One of two beams that squeeze a transformer's lower yoke and carry its three coils. We need 300 a year.

Datum: x = 0 at the middle limb, z = 0 at the yoke's centreline, y = 0 at the beam's back, which faces the core.

- Coil blocks stand on it at z = 50. Their 12 mm pegs are at x = ±94.3, ±290.7 and ±479.3, 30.8 out from the back. Each block is 55 wide and presses down with up to 8 kN.
- Pins of 18 mm hold the beam at x = 0 and ±385, z = 0, with up to 21.4 kN each. They reach 4.5 in from the back, the last 0.5 of it chamfered.
- Insulating tubes of 17 mm pass at x = ±192.5, z = 0.
- Doublers of 310 x 80 x 6, in S355, are welded all round on its back at x = ±192.5, z = 0. They take the blocks' twist to the bolts in the tubes.
- M12 rods pass at (±484, 24) and (±500, -24). At each end they clamp a plate on the web's outer face, 34 wide, 76 high and 15 thick.
- Feet carry it at z = -50, with M12 bolts at x = ±310 and ±350, 28 from the back. The core's stack thickness scatters by about 2 mm, half of it on each side.
- A cable in a grommet for a 13.5 mm hole passes at x = -545, z = 0.
- Indoor use.

Blocks above, feet below and pins through the back call for a channel with its flanges outward. A rolled 100 x 48 channel fits the 100 mm between blocks and feet. It is sawn to 1140, which leaves 25 mm beyond the cable hole's centre, then drilled in a jig. The doublers are welded on, and then it is painted, with its seats left bare.

The top flange and the pins decide the steel. A block's 8 kN acts 25.5 mm from the web's face. Over 55 mm of flange, 10.6 thick at its root, that gives about 200 MPa. A pin bears on 4 mm of the 5.3 web with 21.4 kN / 72 mm² = 297 MPa. That is over the yield of S235, so I take S355.

The web alone is too weak for the blocks. A block's load acts 28.1 mm from the web's middle, which gives 8 kN x 28.1 mm = 225 N m. Spread at 45 degrees, over 55 + 2 x 25.5 = 106 mm, that makes about 450 MPa in 5.3 mm, over the yield of S355 too. Behind the four inner blocks the doublers make it 11.3 mm. Its middle is then 31.1 mm from the load, and 249 N m gives about 110 MPa. The blocks at x = ±479.3 stand beyond the doublers, and there the beam as drawn misses. The rods hold it against twisting, but their plates are bevelled to clear the flange's root, and leave the bend under it to the bare web. So weld a doubler of 100 x 80 x 6 behind each outer seat too, centred on x = ±479.3 and drilled for the rods, whose inner nuts then seat on it. That brings the web there to about 120 MPa. Before the series, load both outer seats of a first beam with 8 kN each, with its rods and plates tightened. If the flange keeps a set, the web needs a stiffener there as well.

Clearances follow each hole's job. The pin holes are 18.5, close to the pins, as they carry load. Peg holes are 13. The foot holes are 15 for M12, to take up the stack's scatter.

CAD program (build123d, mm):

```python
"""Lower HV clamp."""

from math import cos, radians, sin
from build123d import *

BASE_CENTRES = 660
FLANGE_SLOPE = 0.1  # of all rolled channels
FOOT_BOLTS = 40
FOOT_HOLE = 15  # in the clamps: it takes up the scatter of the core's stack
LIMB_PITCH = 385
CORE_STEPS = [(145, 74), (135, 87), (125, 96), (110, 106), (95, 113), (75, 120), (50, 126)]  # sheet width, half depth of the stack
CORE_Y = CORE_STEPS[-1][1]
PHASE_X = (-LIMB_PITCH, 0, LIMB_PITCH)
TIE_T = 6
PIN_HOLE = 18.5
STRIP_T = 2
CLAMP_L = 1140
CLAMP_H, CLAMP_W, CLAMP_WEB, CLAMP_FLANGE, CLAMP_ROOT = 100, 48, 5.3, 8.5, 8.5  # channel No. 10, GB/T 706
CLAMP_HEEL = CLAMP_FLANGE + FLANGE_SLOPE * (CLAMP_W - CLAMP_WEB) / 2  # the flange's thickness at the web
CLAMP_Y = CORE_Y + STRIP_T + TIE_T
GAUGE_Y = CLAMP_Y + 28
YOKE_BOLT_X = LIMB_PITCH / 2
YOKE_HOLE = 18
ROD_X = 492
ROD_LEAN = 8
ROD_Z = 24
OVAL = 60
BLOCK_ANGLE = 42
PRESS_R = 141
PEG_HOLE = 13
PRESS_X, PRESS_Y = PRESS_R * sin(radians(BLOCK_ANGLE)), OVAL + PRESS_R * cos(radians(BLOCK_ANGLE))
FEED_GROMMET = (13.5, 5.5, CLAMP_WEB)
CABLE_X = -545
CLEAR = {4: 4.5, 6: 6.6, 8: 9, 10: 11, 12: 13.5}  # ISO 273, medium
UP = (Align.CENTER, Align.CENTER, Align.MIN)
BOTH = (-1, 1)
X_WAY = [1, 0, 0]
Z_WAY = [0, 0, 1]
DOWNWARD = [0, 0, -1]


def channel(plane, height, width, web, flange, root):
    """A rolled channel with its back on the plane's y axis and its flanges toward +x; flange is their mean thickness."""
    h, rise = height / 2, FLANGE_SLOPE * (width - web) / 2
    heel, toe = (web, h - flange - rise), (width, h - flange + rise)
    half = [heel, toe, (width, h), (0, h)]
    with BuildSketch(plane) as section:
        Polygon(*half, *[(x, -y) for x, y in half[::-1]], align=None)
        for (x, y), radius in ((heel, root), (toe, root / 2)):
            fillet([section.vertices().sort_by_distance((x, s * y))[0] for s in BOTH], radius)
    return section.sketch


def drillings(holes, depth):
    """What the drill takes out. Each row of holes is (diameter or thread, the drill's way, places where it enters)."""
    with BuildPart() as cores:
        for size, along, places in holes:
            with Locations(*[Plane(place, z_dir=along) for place in places]):
                Cylinder(float(str(size).lstrip("M")) / 2, depth, align=UP)
    return cores.part


ROD_PLACES = [(s * (ROD_X - k * ROD_LEAN), k * ROD_Z) for s in BOTH for k in BOTH]
PRESS_PLACES = [(x + s * PRESS_X, CLAMP_Y - PRESS_Y) for x in PHASE_X for s in BOTH]
GAUGE = CLAMP_Y - GAUGE_Y


def in_web(size, places):
    return size, [0, -1, 0], [(x, 0, z) for x, z in places]


def in_top(size, places):
    return size, DOWNWARD, [(x, y, CLAMP_H / 2) for x, y in places]


def in_bottom(size, places):
    return size, Z_WAY, [(x, y, -CLAMP_H / 2) for x, y in places]


CLAMP_HOLES = [
    in_web(YOKE_HOLE, [(s * YOKE_BOLT_X, 0) for s in BOTH]),
    in_web(PIN_HOLE, [(x, 0) for x in PHASE_X]),
    in_web(CLEAR[12], ROD_PLACES),
]
FOOT_HOLES = in_bottom(FOOT_HOLE, [((s * BASE_CENTRES + k * FOOT_BOLTS) / 2, GAUGE) for s in BOTH for k in BOTH])
LOWER_CLAMP_HOLES = CLAMP_HOLES + [in_top(PEG_HOLE, PRESS_PLACES), FOOT_HOLES]
LOWER_HV_HOLES = LOWER_CLAMP_HOLES + [in_web(FEED_GROMMET[0], [(CABLE_X, 0)])]


def clamp_section():
    """Its back lies on y = 0, and its flanges point toward -y."""
    return channel(Plane((0, 0, 0), x_dir=(0, -1, 0), z_dir=X_WAY), CLAMP_H, CLAMP_W, CLAMP_WEB, CLAMP_FLANGE, CLAMP_ROOT)


holes = LOWER_HV_HOLES

with BuildPart() as part:
    extrude(clamp_section(), CLAMP_L / 2, both=True)
    add(drillings(holes, CLAMP_HEEL), mode=Mode.SUBTRACT)

result = part.part
```
